A worm in a small joint drive needs its outer bearing, which also closes the housing. All places are from the worm's axis, looking along it down onto the housing's top, with the wheel nearest to you. The housing has a bore of 10.1 mm round the worm, open to a flat top 14.4 mm wide, with M1.6 threads at 5.7 mm right, 3 mm forward and 5.7 mm left, 3 mm back. The worm's journal is 4.98 mm and ends 1.2 mm above that top. Its 6.5 mm shoulder stops 1.1 mm below the top. In front, the worm wheel and two levers, 8 mm wide together, turn to within 3.9 mm of the axis. The journal presses sideways with about 115 N. When the joint opens against an obstacle, the shoulder pushes outward with up to 211 N. There are six drives in each hand and 120 hands a year, so 720 pieces. The drive is greased and works indoors.

It is bearing and lid in one, so I mill it whole from phosphor bronze, which runs well on hardened steel. Pilot and bore are cut in one set-up. The pilot, 10.08 mm and 1 mm deep, drops into the housing's bore and centres the journal without dowels.

With the 1.2 mm flange the 5 mm bore is 2.2 mm long, of which 1.9 mm bears between the chamfers. The sideways load gives 115 / (5 × 1.9) = 12 MPa. The shoulder has about 11 mm² of face to push on, or 19 MPa.

The front is cut off 3.6 mm from the axis, which leaves 0.3 mm to the wheel and levers and 1.1 mm of bronze before the bore. The two ears follow the housing's threads. The right one reaches forward beside the levers, and starts 4.3 mm from the middle to stay clear of them. The radius between this ear and the front cut is 0.5 mm, for a 1 mm cutter, and leaves 0.22 mm to the right lever's corner. A radius of 0.8 mm would leave only 0.09 mm, and the screws' 0.1 mm of play in their holes lets the bridge turn about that far.

CAD program (CadQuery, mm):

```python
"""Worm bridge. The worm's axis is at x = 0, y = CENTRES (11.2), with the wheel toward -Y, which is forward, and +X to the right as seen from above with the wheel nearest; z = 0 is the housing's flat top, and the pilot points down."""

import math
import cadquery as cq

MODULE = 0.7
TEETH = 20
WORM_D = 12 * MODULE  # pitch diameter; the lead angle of 4.8 degrees holds a grip without current
WHEEL_R = MODULE * TEETH / 2
CENTRES = WHEEL_R + WORM_D / 2
JOURNAL = 5
JOURNAL_PLAY = 0.02
FORK_GAP = 8.4
BLOCK_W = 14.4
WORM_ROOM = 10.1
BRIDGE_T = 1.2
BRIDGE_PILOT = 1
BRIDGE_EAR = 1.5
BRIDGE_FRONT = 7.6
BRIDGE_SCREWS = [(s * 5.7, CENTRES - s * 3) for s in (1, -1)]
SMALL_LEAD_IN = 0.15
CLEAR = {1.6: 1.8, 2: 2.2, 3: 3.4}  # clearance holes


def belt(*circles):
    """The outline of a belt round circles (u, v, r), listed counter-clockwise."""
    count = len(circles)
    normals = []
    for a, b in zip(circles, circles[1:] + circles[:1]):
        normals.append(math.atan2(b[1] - a[1], b[0] - a[0]) - math.acos((a[2] - b[2]) / math.dist(a[:2], b[:2])))
    on = lambda c, t: (c[0] + c[2] * math.cos(t), c[1] + c[2] * math.sin(t))
    path = cq.Workplane("XY").moveTo(*on(circles[0], normals[-1]))
    for k, circle in enumerate(circles):
        first, last = normals[k - 1], normals[k]
        path = path.threePointArc(on(circle, first + (last - first) % math.tau / 2), on(circle, last))
        if k < count - 1:
            path = path.lineTo(*on(circles[k + 1], last))
    return path.close()


def ears_and_eye():
    eye = (0, CENTRES, (WORM_ROOM - JOURNAL_PLAY) / 2)
    return belt((*BRIDGE_SCREWS[0], BRIDGE_EAR), eye, (*BRIDGE_SCREWS[1], BRIDGE_EAR), eye)


# The flange and the pilot under it are both cut away in front, for the wheel and the levers' heels.
notch = FORK_GAP / 2 + 0.1
front = (
    cq.Workplane("XY")
    .box(BLOCK_W + notch, BRIDGE_FRONT, BRIDGE_T, centered=False)
    .translate((-BLOCK_W, 0, 0))
    .edges("|Z and >X and >Y")
    .fillet(0.5)  # a larger radius could touch the right lever's corner
)
flange = (
    ears_and_eye()
    .extrude(BRIDGE_T)
    .cut(front)
    .faces(">Z")
    .workplane(origin=(0, 0, 0))
    .pushPoints(BRIDGE_SCREWS)
    .hole(CLEAR[1.6])
)

pilot_r = (WORM_ROOM - JOURNAL_PLAY) / 2
half_chord = math.sqrt(pilot_r**2 - (CENTRES - BRIDGE_FRONT) ** 2)
pilot = (
    cq.Workplane("XY")
    .workplane(offset=-BRIDGE_PILOT)
    .moveTo(half_chord, BRIDGE_FRONT)
    .threePointArc((0, CENTRES + pilot_r), (-half_chord, BRIDGE_FRONT))
    .close()
    .extrude(BRIDGE_PILOT)
)

# The journal's bore has a chamfer where its pin enters, at the pilot's end.
result = (
    flange.union(pilot, clean=False)
    .faces(">Z")
    .workplane(origin=(0, CENTRES, 0))
    .hole(JOURNAL, clean=False)
    .faces("<Z")
    .edges("%CIRCLE")
    .edges(cq.selectors.RadiusNthSelector(0))
    .chamfer(SMALL_LEAD_IN)
)
```
